- Housing of a pneumatic gripper: 7 bar cylinder below, three radial jaws above. 600 a year.
- Datum: underside; angles from one jaw.
- Cap below: 64.5 mm spigot, 6 high; M4 screws on a 77 circle, every 60° from 30°; 3 mm pin at radius 40.5, 255°.
- Piston: 62.86 diameter, 12 high, underside travels from 7 to 15.
- Cam: 13.94 shank through a lip seal; three 9.7 wide arms to radius 19.5, sweeping heights 31 to 46.
- Steel jaws at 0°, 120°, 240°: flange 23.92 x 8.92, neck 12, underside at 33.54. One may lift with 2.7 kN. Free at -30 °C.
- Cover: 33.4 disc, 2 thick, flush on top; M2.5 screws at radius 11, 60°, 180°, 300°.
- Mounting: 1/4-20 x 2 in screws, 79 circle, same angles, reaching 17 below.
- Air: 10-32 side fittings; underside passages at radius 38, 45° and 75°.
- Later: 4 mm switches, radius 39.5, under the jaws.
- Light; at most 100 across.

Cylinder and jaw guides share one piece of 7075 aluminium, which keeps it light. It is turned from bar, so that bore and rod guide run true, then milled and hard anodised to give the jaws a wearing surface.

At 90 mm across, the mounting holes keep 2.1 mm of metal outside them. The screw heads sit on scalloped ledges at 33.5, which gives the 2 in screws their 17 mm of reach.

The 63 bore ends in a roof at 27, where the piston stops. A boss hangs from it to 21, which lengthens the shank's guide and holds its seal.

The T-slots are 24 by 9 under 6 mm of metal. Their 0.08 mm of play leaves room for the coat and for shrinkage in the cold. The neck opening of 14 leaves 1 mm each side for grease.

A shallow scoop sinks the lower port's mouth, so that the piston seal doesn't rub over its edge on the way in.

CAD program (CadQuery, mm):

```python
"""Body."""

import math
import cadquery as cq

M2_5, M3 = 2.5, 3
M4, M4_drill = 4, 3.3
UNF10, UNF10_drill = 4.83, 4.05  # No. 10-32 UNF
drill_point = 140
edge_break = 0.3
lead_in = 0.5
thread_mouth = 0.2
body_d, body_h = 90, 48.5
body_r = body_d / 2
jaw_angles = (0, 120, 240)
ledge_angles = (60, 180, 300)
ledge_z = 33.5
scallop_r, scallop_in, scallop_fillet = 43, 30.5, 1.5
mount_d, mount_r, mount_chamfer = 6.8, 39.5, 0.6  # for 1/4-20 x 2 in socket screws
ejector_d, ejector_r, ejector_chamfer = 11, 23.6, 0.7
ejector_depth = 12
slot_w, slot_h, slot_neck = 24, 9, 14  # the T-slot cutter leaves square corners
channel_w, channel_depth = 7.2, 4.2  # room for a switch target under each jaw
channel_in = 29
switch_d, switch_r = 4.1, 39.5  # for a 4 mm round proximity switch
window_w, window_h = 4, 16.5
lock_z, lock_slant, lock_d = 24, 15, 5  # way to the switch's set screw
lock_floor = 9.4  # from the switch's axis
side_hole_d, side_hole_z, side_hole_angle = 6.6, 28.8, 41
side_hole_depth = 9
ports = {"open": (45, 9.3), "close": (75, 25)}  # angle and height
spot_d, spot_r = 10, 44.6
port_tap, port_drill = 5.2, 6.5
passage_d, passage_r = 2.5, 38
passage_in = 30
face_seat_d, face_seat_depth = 8, 1.15  # for O-rings 5 x 1.5
bore_d = 63
roof_z = 27
seat_d, seat_depth, seat_taper = 64.6, 6, 1.7  # takes the cap's rim; the piston seal passes it untouched
scoop_d, scoop_depth, scoop_z = 12, 0.75, 8.5  # sinks the opening port's mouth out of the piston seal's reach
cap_groove_d, cap_groove_z, cap_groove_w = 66.8, 2.3, 2.2  # for an O-ring 64 x 1.5
rod_bore = 14
guide_d, guide_z = 21.6, 21  # a boss under the roof lengthens the rod guide and holds its seal
gland_d, gland_lip, gland_w = 18, 1, 3  # for a U-cup 14 x 18
cap_screw_r, cap_screw_angles = 38.5, range(30, 360, 60)
cap_screw_tap = 11
cap_screw_drill = 13
pin_r, pin_angle = 40.5, 255  # on a circle of its own, so that it enters no other hole
pin_hole_d, pin_drill, pin_chip_room = 3.1, 2.9, 1
pin_body_depth = 5
recess_d = 34
cover_screw_r = 11
cover_t = 2
hub_fillet = 12
cam_room_z, cam_room_w, cam_room_r, cam_room_corner = 30.5, 10.6, 23, 3.5  # also the wedge's grease well
FLIP = cq.Location((0, 0, 0), (1, 0, 0), 180)


def polar(r, angle, z=0):
    return r * math.cos(math.radians(angle)), r * math.sin(math.radians(angle)), z


def turns(angles):
    return [cq.Location((0, 0, 0), (0, 0, 1), a) for a in angles]


def from_below(r, angles):
    """Places on an underside, z pointing out of the metal."""
    return [cq.Location(polar(r, a)) * FLIP for a in angles]


def on_wall(r, angle, z):
    """A place on the round wall: z points outward, x up."""
    return cq.Plane(origin=polar(r, angle, z), xDir=(0, 0, 1), normal=polar(1, angle)).location


def lock_place(jaw_angle):
    """The floor of the counterbore for a switch's set screw, z pointing outward."""
    turn = cq.Location((0, 0, 0), (0, 0, 1), jaw_angle)
    return turn * cq.Location((switch_r, 0, 0)) * on_wall(lock_floor, lock_slant - 90, lock_z)


scoop_at = polar((bore_d - scoop_d) / 2 + scoop_depth, ports["open"][0])


def point_length(d):
    return d / 2 / math.tan(math.radians(drill_point / 2))


def turned(*profile):
    """The solid of an (r, z) profile."""
    return cq.Workplane("XZ").polyline(profile).close().revolve(360, (0, 0, 0), (0, 1, 0))


def drilled(d, depth):
    """A blind hole below z = 0."""
    return turned((0, 0), (d / 2, 0), (d / 2, -depth), (0, -depth - point_length(d)))


def pocket(d, depth, mouth=edge_break):
    """A chamfered flat-bottomed hole below z = 0."""
    return turned((0, 0), (d / 2 + mouth, 0), (d / 2, -mouth), (d / 2, -depth), (0, -depth))


def stepped(d, depth, drill, drill_depth, mouth=thread_mouth):
    """A chamfered blind hole below z = 0, tapped or reamed to d."""
    return turned((0, 0), (d / 2 + mouth, 0), (d / 2, -mouth), (d / 2, -depth), (drill / 2, -depth),
                  (drill / 2, -drill_depth), (0, -drill_depth - point_length(drill)))


def star(width, reach, height):
    """Three arms, one under each jaw."""
    return cq.Workplane("XY").pushPoints(turns(jaw_angles)).box(reach, width, height, centered=(False, True, False))


def cut_at(part, tool, places):
    """The part with the tool cut from it at each place."""
    return part.pushPoints(places).cutEach(lambda place: tool.val().moved(place))


gland_z = guide_z + gland_lip
cap_thread = stepped(M4, cap_screw_tap, M4_drill, cap_screw_drill)
pin_hole = stepped(pin_hole_d, pin_body_depth, pin_drill, pin_body_depth + pin_chip_room, edge_break)
port_spot = cq.Workplane("XY").circle(spot_d / 2).extrude(spot_d)
port_thread = stepped(UNF10, port_tap, UNF10_drill, port_drill)
port_passage = drilled(passage_d, spot_r - passage_in)
side_hole = drilled(side_hole_d, side_hole_depth)
cam_room = (
    star(cam_room_w, cam_room_r, ledge_z - cam_room_z)
    .edges("|Z").filter(lambda e: math.hypot(e.Center().x, e.Center().y) < cam_room_w)
    .fillet(hub_fillet)
    .edges("|Z").filter(lambda e: math.hypot(e.Center().x, e.Center().y) > cam_room_r)
    .fillet(cam_room_corner)
)
guide_mouth = pocket(rod_bore, gland_lip)
scallop = cq.Workplane("XY").circle(scallop_r).extrude(body_h).faces("<Z").edges().fillet(scallop_fillet)
scoop = (
    cq.Workplane("XZ")
    .lineTo(scoop_d / 2, 0)
    .lineTo(scoop_d / 2, scoop_z)
    .tangentArcPoint((0, scoop_z + scoop_d / 2), relative=False)
    .close()
    .revolve(360, (0, 0, 0), (0, 1, 0))
)
window = cq.Workplane("XY").slot2D(2 * window_h, window_w).extrude(body_r)
lock_hole = turned((0, -lock_floor), (M3 / 2, -lock_floor), (M3 / 2, 0), (lock_d / 2, 0),
                   (lock_d / 2, body_r / 2), (0, body_r / 2))

# Turned blank: cap seat, bore and rod guide, then the two seal grooves
body = (
    turned((seat_d / 2 + lead_in, 0), (body_r - edge_break, 0), (body_r, edge_break),
           (body_r, body_h - edge_break), (body_r - edge_break, body_h), (rod_bore / 2, body_h),
           (rod_bore / 2, guide_z + edge_break), (rod_bore / 2 + edge_break, guide_z), (guide_d / 2 - edge_break, guide_z),
           (guide_d / 2, guide_z + edge_break), (guide_d / 2, roof_z), (bore_d / 2, roof_z),
           (bore_d / 2, seat_depth + seat_taper), (seat_d / 2, seat_depth), (seat_d / 2, lead_in))
    .copyWorkplane(cq.Workplane("XY"))
    .pushPoints([(0, 0, gland_z + gland_w)])
    .hole(gland_d, gland_w)
    .pushPoints([(0, 0, cap_groove_z + cap_groove_w)])
    .hole(cap_groove_d, cap_groove_w)
)

# Mounting ledges and ejector pockets
body = cut_at(body, scallop, [turn * cq.Location((scallop_in + scallop_r, 0, ledge_z)) for turn in turns(ledge_angles)])
body = (
    body
    .pushPoints([polar(mount_r, a, ledge_z) for a in ledge_angles])
    .cskHole(mount_d, mount_d + 2 * mount_chamfer, 90, ledge_z)
    .pushPoints([polar(ejector_r, a, body_h) for a in ledge_angles])
    .cskHole(ejector_d, ejector_d + 2 * ejector_chamfer, 90, ejector_depth)
)

# T-slots, target channels, the cam's room and the cover's recess
for width, height in ((slot_w, slot_h), (slot_neck, body_h - ledge_z)):
    body = body.cut(star(width, body_d, height).translate((0, 0, ledge_z)))
channels = (
    cq.Workplane("XY", origin=(0, 0, ledge_z))
    .polarArray(body_r, 0, 360, len(jaw_angles))
    .slot2D(2 * (body_r - channel_in), channel_w)
    .extrude(-channel_depth)
)
body = (
    body
    .cut(channels)
    .cut(cam_room.translate((0, 0, cam_room_z)))
    .cut(guide_mouth.translate((0, 0, cam_room_z)))
    .pushPoints([(0, 0, body_h)])
    .hole(recess_d, cover_t)
    .pushPoints([polar(cover_screw_r, a, body_h) for a in ledge_angles])
    .hole(M2_5, body_h - ledge_z - slot_h)
)

# Proximity switches: bore, window and set-screw hole
body = body.pushPoints([polar(switch_r, a, ledge_z) for a in jaw_angles]).hole(switch_d, ledge_z)
body = cut_at(body, window, [on_wall(switch_r, a, 0) for a in jaw_angles])
body = cut_at(body, lock_hole, [lock_place(a) for a in jaw_angles])

# Air: 10-32 side ports into the bore, and risers from the manifold ports
for angle, z in ports.values():
    for tool in (port_spot, port_thread, port_passage):
        body = cut_at(body, tool, [on_wall(spot_r, angle, z)])
    body = cut_at(body, drilled(passage_d, z + passage_d / 2), from_below(passage_r, [angle]))
    body = body.pushPoints([polar(passage_r, angle, face_seat_depth)]).hole(face_seat_d, face_seat_depth)
body = body.cut(scoop.translate(scoop_at))
body = cut_at(body, side_hole, [on_wall(body_r, side_hole_angle, side_hole_z)])

# Threads and pin hole for the cap
body = cut_at(body, cap_thread, from_below(cap_screw_r, cap_screw_angles))
body = cut_at(body, pin_hole, from_below(pin_r, [pin_angle]))

result = body
```
